- Centre of a soft walker: carries five air-driven legs and shares one air supply among them. Five a year.
- Datum: underside and vertical axis.
- Legs: headings 270, 342, 54, 126 and 198 degrees, undersides level with the hub's. Each root is 25.5 wide and 16 mm high, with a socket 6 mm high centred 6 mm up. The socket is 20.5 mm wide at the face and 19.3 mm at 5 mm depth.
- A soft pentagonal plug with 30 mm sides is bonded on top, its shoulder at 25.5 mm. Its spigot reaches down to 22.5 mm, with sides 17.4 mm from the axis. Inside it is open to 15 mm from the axis.
- Air comes in at heading 126, 30.5 mm up, through a brass barb: spigot 4 x 4.5 mm, with 7.5 mm standing out.
- A ceiling lies at 37.5 mm.
- Air at 1.6 bar at most; about 0.5 N up at each foot.

Six bonded joints, the five legs' and the barb's, must stay airtight, so every air way runs inside one rigid resin print. A pentagon with 30 mm sides gives each 25.5 mm leg root a flat face. On each face a tapered spigot 5 mm long fills the leg's socket with 0.1 mm a side for the bond, and a 3.5 mm channel runs through it.

The channels meet in a plenum 9 mm across and 6 mm high. From there a 3 mm riser climbs a 10 mm column to the barb's height. The column ends at 35.5 mm, 2 mm under the ceiling. Its boss ends 6.5 mm from the axis, so the barb's tip stops at 14 mm, inside the plug's opening.

A well 14 mm deep round the column takes the plug's spigot and saves resin. It leaves side walls of 3.1 mm, and 3.75 mm over the channels. The hub prints on its flat underside, and the air ways drain through the spigots.

CAD program (CadQuery, mm):

```python
"""Hub."""

import math
import cadquery as cq

SIDES = 5
STEP = 360 / SIDES
FRONT = 270  # heading of the front leg; the others follow anticlockwise
GRIP_LEG = 3  # the back left leg has the gripping foot, and the air comes in above it
BOND = 0.1  # glue line
LEAD_IN = 0.5
LEG_LENGTH = 62.7
ROOT_WIDTH, TIP_WIDTH = 25.5, 10
LEG_EDGE = 0.5
LEG_WALL = 2
HUB_SIDE, HUB_HEIGHT, HUB_CORNER = 30, 25.5, 1
HUB_FACE = HUB_SIDE / 2 / math.tan(math.radians(STEP / 2))
SPIGOT_LENGTH, SPIGOT_HEIGHT, CHANNEL_Z = 5, 6, 6
CHANNEL_D, PLENUM_D, RISER_D, COLUMN_D = 3.5, 9, 3, 10
WELL_FACE, WELL_DEPTH = 17.5, 14
TUBE_BORE = 2.5
TUBE_HEIGHT = 30.5
BOSS_D, BOSS_END = 7, 6.5  # takes the barb
BARB_SPIGOT_D = 4
BARB_SPIGOT = 4.5
PORT_LEAD_IN = 0.3
HEADINGS = [FRONT + STEP * k for k in range(SIDES)]
AIR_HEADING = math.radians(HEADINGS[GRIP_LEG])
BARB = cq.Plane(
    origin=(BOSS_END * math.cos(AIR_HEADING), BOSS_END * math.sin(AIR_HEADING), TUBE_HEIGHT),
    xDir=(-math.sin(AIR_HEADING), math.cos(AIR_HEADING), 0),
    normal=(math.cos(AIR_HEADING), math.sin(AIR_HEADING), 0),
)


def pentagon(face, corner, bottom, height):
    """A pentagonal prism with one side toward -y, face from its centre."""
    plane = cq.Plane(origin=(0, 0, bottom), xDir=(0, 1, 0), normal=(0, 0, 1))
    diameter = 2 * face / math.cos(math.radians(STEP / 2))
    return cq.Workplane(plane).polygon(SIDES, diameter).extrude(height).edges("|Z").fillet(corner)


def leg_width(s):
    return ROOT_WIDTH + (TIP_WIDTH - ROOT_WIDTH) * s / LEG_LENGTH


def root_outline(s, play=0):
    """The section of the leg's root socket at s, or of the hub's spigot in it."""
    return (
        cq.Sketch()
        .rect(leg_width(s) - 2 * (LEG_WALL + LEG_EDGE + play), SPIGOT_HEIGHT - 2 * play)
        .vertices()
        .fillet(1 - play)
        .reset()
    )


spigot = (
    cq.Workplane("YZ", origin=(HUB_FACE, 0, CHANNEL_Z))
    .placeSketch(
        root_outline(0, BOND),
        root_outline(SPIGOT_LENGTH, BOND).moved(cq.Location(cq.Vector(0, 0, SPIGOT_LENGTH))),
    )
    .loft()
    .faces(">X")
    .edges()
    .chamfer(LEAD_IN)
)

hub = pentagon(HUB_FACE, HUB_CORNER, 0, HUB_HEIGHT)
# Well for the plug's spigot, round the column that carries the barb
hub = hub.cut(pentagon(WELL_FACE, 2, HUB_HEIGHT - WELL_DEPTH, WELL_DEPTH))
well_rim = hub.faces(">Z").val().innerWires()[0]
hub = hub.newObject(well_rim.Edges()).chamfer(LEAD_IN)
column = (
    cq.Workplane("XY")
    .circle(COLUMN_D / 2)
    .extrude(TUBE_HEIGHT + COLUMN_D / 2)
    .faces(">Z")
    .edges()
    .fillet(1)
)
boss = cq.Workplane(BARB).circle(BOSS_D / 2).extrude(-BOSS_END)
hub = hub.union(column).union(boss)
for heading in HEADINGS:
    hub = hub.union(spigot.rotate((0, 0, 0), (0, 0, 1), heading))

# One air way: barb, riser, plenum and a channel to each leg
port_d = BARB_SPIGOT_D + 2 * BOND
hub = (
    hub.copyWorkplane(cq.Workplane(BARB))
    .pushPoints([(0, 0)])
    .cboreHole(TUBE_BORE, port_d, BARB_SPIGOT, depth=BOSS_END)
    .pushPoints([(0, 0)])
    .cskHole(port_d, port_d + 2 * PORT_LEAD_IN, 90, depth=1)
)
riser = (
    cq.Workplane("XY", origin=(0, 0, CHANNEL_Z))
    .circle(RISER_D / 2)
    .extrude(TUBE_HEIGHT + RISER_D / 2 - CHANNEL_Z)
)
plenum = (
    cq.Workplane("XY", origin=(0, 0, CHANNEL_Z))
    .circle(PLENUM_D / 2)
    .extrude(SPIGOT_HEIGHT / 2, both=True)
)
hub = hub.cut(riser).cut(plenum)
channel = (
    cq.Workplane("YZ", origin=(0, 0, CHANNEL_Z))
    .circle(CHANNEL_D / 2)
    .extrude(HUB_FACE + SPIGOT_LENGTH)
)
for heading in HEADINGS:
    hub = hub.cut(channel.rotate((0, 0, 0), (0, 0, 1), heading))

result = hub
```
